We need the bottom plate of a six-rotor spraying drone's hub. It ties six arms to four legs. Datum: hub centre, arms every 60° from +x.

- Arm clamps, on top: M3 screws at radii 94 and 145, 20 mm either side of each arm's axis. Flanges reach radius 148.5.
- Leg sockets, below: M4 screws at x = ±92.3 and ±112.3, y = ±62.
- Canopy posts: M3 at (0, ±140), 10 mm square.
- Circuit board pillars: M3 at (±49.4, ±28.5).
- Grommets: 30 mm at (0, −12); 12 mm at (0, −112) and (32, −133).
- An air vent below, 30 mm across at (0, 83), must stay open.

The surrounding shell leaves 156 mm from the centre toward each arm and 150 mm between arms. Worst load: 25 kg landing at 1 m/s on the two sockets of one side, with nothing bent. Each arm also brings 48 N m at full thrust. Damp, with spray chemicals nearby. Mass is critical. 200 a year.

The landing decides the material. Two sockets on one side bend the plate locally, to an estimated 435 MPa at 2 mm thickness. 6061-T6 yields at about 276, so the plate is 7075-T6, at 470. That margin is thin and needs a drop test.

All features are flat outlines, so it is laser-cut and then anodised. No tool has to be repaid.

The outline has twelve sides: flats 152 mm out toward the arms, just past the clamp flanges, and 146 mm between them, just past the posts. Corners are rounded to 10 mm. It clears the shell by 4 mm.

Metal comes out where no screw pulls: six 36 mm windows between the clamps' screw rows, six of 38 mm at radius 58, and two of 36 mm at (0, ±83). One of those two lies over the air vent. At least 5 mm of web stays between openings. Screw holes are 3.4 mm for M3 and 4.5 mm for M4.

The model, in build123d:

```python
"""Lower plate."""

import math
from build123d import *

ARM_Z = 516
ARMS = ["right", "rear right", "rear left", "left", "front left", "front right"]  # 60 degrees apart from +x
ARM_STEP = 360 / len(ARMS)
CLEAR = {3: 3.4, 4: 4.5, 12: 12.2}
PLATE_T, PLATE_ARM, PLATE_SIDE = 2, 152, 146
CLAMP_H = 19
CLAMP_SCREW_Y = 20
CLAMP_RS = (94, 145)
DECK_Z = CLAMP_H + PLATE_T
HATCH_R = 83
POST_R = 140
ARM_WINDOW_D = 36
BOARD_R = 58
BOARD_HOLE_R = 57
BOARD_HOLE_ANGLES = (30, 150, 210, 330)
BATTERY_LEAD_Y = -12
GROMMET_D = 12
ENTRY_D = 30
PUMP_LEAD_AT = (0, -112)
AERIAL_AT = (32, -133)
BATTERY_LEAD_AT = (0, BATTERY_LEAD_Y)
LEAD_HOLES = [(BATTERY_LEAD_AT, ENTRY_D), (PUMP_LEAD_AT, GROMMET_D)]
TRACK = 560
SPLAY = 20
LEG_Y = 62
FOAM_D = 30
SKID_Z = FOAM_D / 2
LEG_TOP = (ARM_Z - DECK_Z - SKID_Z) / math.cos(math.radians(SPLAY))
SOCKET_SCREW_XS = (-13, 7)


def polar(radius, degrees):
    return radius * math.cos(math.radians(degrees)), radius * math.sin(math.radians(degrees))


BOARD_HOLES = [polar(BOARD_HOLE_R, angle) for angle in BOARD_HOLE_ANGLES]
LEG_TOP_X = TRACK / 2 - LEG_TOP * math.sin(math.radians(SPLAY))
LEG_SIDES = [(0, -LEG_Y), (0, LEG_Y), (180, LEG_Y), (180, -LEG_Y)]  # front right, rear right, front left, rear left
SOCKET_SCREWS = [Rot(0, 0, turn) * Pos(LEG_TOP_X + x, y) for turn, y in LEG_SIDES for x in SOCKET_SCREW_XS]
CLAMP_SCREWS = [Rot(0, 0, ARM_STEP * k) * Pos(r, side * CLAMP_SCREW_Y) for k in range(6) for r in CLAMP_RS for side in (-1, 1)]


def twelve_sided(to_arm, to_side, corner):
    """The hub's outline: a flat toward each arm and a longer one between them."""
    with BuildSketch() as outline:
        RegularPolygon(to_arm, 6, major_radius=False, rotation=30)
        RegularPolygon(to_side, 6, major_radius=False, mode=Mode.INTERSECT)
        fillet(outline.vertices(), corner)
    return outline.sketch


def lower_plate_outline():
    with BuildSketch() as plate:
        add(twelve_sided(PLATE_ARM, PLATE_SIDE, 10))
        with Locations(*CLAMP_SCREWS, *[Pos(at) for at in (*BOARD_HOLES, (0, -POST_R), (0, POST_R))]):
            Circle(CLEAR[3] / 2, mode=Mode.SUBTRACT)
        with Locations(*SOCKET_SCREWS):
            Circle(CLEAR[4] / 2, mode=Mode.SUBTRACT)
        for at, d in (*LEAD_HOLES, (AERIAL_AT, GROMMET_D)):
            with Locations(at):
                Circle(d / 2, mode=Mode.SUBTRACT)
        with PolarLocations(sum(CLAMP_RS) / 2, 6):
            Circle(ARM_WINDOW_D / 2, mode=Mode.SUBTRACT)
        with PolarLocations(BOARD_R, 6):
            Circle(19, mode=Mode.SUBTRACT)
        with PolarLocations(HATCH_R, 2, 90):
            Circle(ARM_WINDOW_D / 2, mode=Mode.SUBTRACT)
    return plate.sketch


with BuildPart() as part:
    extrude(lower_plate_outline(), PLATE_T)

result = part.part
```
